The pickup of a hand-held roughness tester hangs from a carrier on this part, which must let it swing from 0.6° down to 0.8° up, hold it straight sideways, and press its skid lightly on finished faces. Take as datum the corner where the carrier's upright front face meets the level top of the pickup's sleeve: the sleeve's two M2 threads are 13 mm ahead and the carrier's two 4.5 mm up, each pair 4.4 mm apart, the sleeve's seat ends 10.5 mm ahead of the face, and the skid is 120 mm ahead. The skid may press with at most 0.5 N, of which the weight of pickup and sleeve gives about 0.16 N; the carrier moves in a slot 11.5 mm wide, oil mist gets in, and 1,500 a year are wanted.

A hinge pin would add play and friction, so a bent strip does the work of both hinge and spring. It is hard 301 stainless, 0.3 x 9 mm, laser-cut and formed; a blanking die would not pay at 1,500 a year. The 1.2 mm bend radius is four times the thickness, which hard strip can take.

The leaf is formed 4° more open than it sits. With EI = 3,900 N mm² and about 13 mm free, that gives 3,900 x 0.07 / 13 = 21 N mm, or 0.18 N at the skid, 116 mm from where it bends. With the weight it comes to about 0.3 N. Strip of 0.4 mm would give 0.43 N and exceed the limit once the weight is added. The stress is 21 / (9 x 0.3² / 6) = 156 MPa, and 187 MPa with the pickup 0.8° up, low for this steel.

Sideways the strip is (9 / 0.3)² = 900 times stiffer. The preload bows the foot about 0.3 mm down, so the holes in the upright are slots, and the leaf can be set higher.

CAD program (CadQuery, mm):

```python
"""Suspension leaf. Formed 4 degrees more open than it sits; with the pickup's weight it loads the skid with 0.3 N."""

import cadquery as cq

LEAF_T = 0.3
LEAF_R = 1.2
LEAF_W = 9
LEAF_L = 16
LEAF_H = 7
LEAF_YS = (-2.2, 2.2)
LEAF_HOLE_X = 13
LEAF_HOLE_Z = 4.5
LEAF_SLOT = 0.5


def bent(t, r, foot, height, width):
    """An angle of strip: its foot runs to -x on z = 0, the back of its upright lies on x = 0."""
    return (
        cq.Workplane("XZ")
        .moveTo(-foot, 0)
        .lineTo(-(r + t), 0)
        .tangentArcPoint((0, r + t), relative=False)
        .lineTo(0, height)
        .lineTo(-t, height)
        .lineTo(-t, r + t)
        .tangentArcPoint((-(r + t), t), relative=False)
        .lineTo(-foot, t)
        .close()
        .extrude(width / 2, both=True)
    )


leaf = bent(LEAF_T, LEAF_R, LEAF_L, LEAF_H, LEAF_W)

# Its preload bows the foot down; the slots let it be set higher on the carrier
slots = (
    cq.Workplane("YZ")
    .pushPoints([(y, LEAF_HOLE_Z - LEAF_SLOT / 2) for y in LEAF_YS])
    .slot2D(LEAF_SLOT + 2.4, 2.4, 90)
    .extrude(-LEAF_T)
)
holes = (
    cq.Workplane("XY")
    .pushPoints([(-LEAF_HOLE_X, y) for y in LEAF_YS])
    .circle(2.4 / 2)
    .extrude(LEAF_T)
)

result = leaf.cut(slots).cut(holes)
```
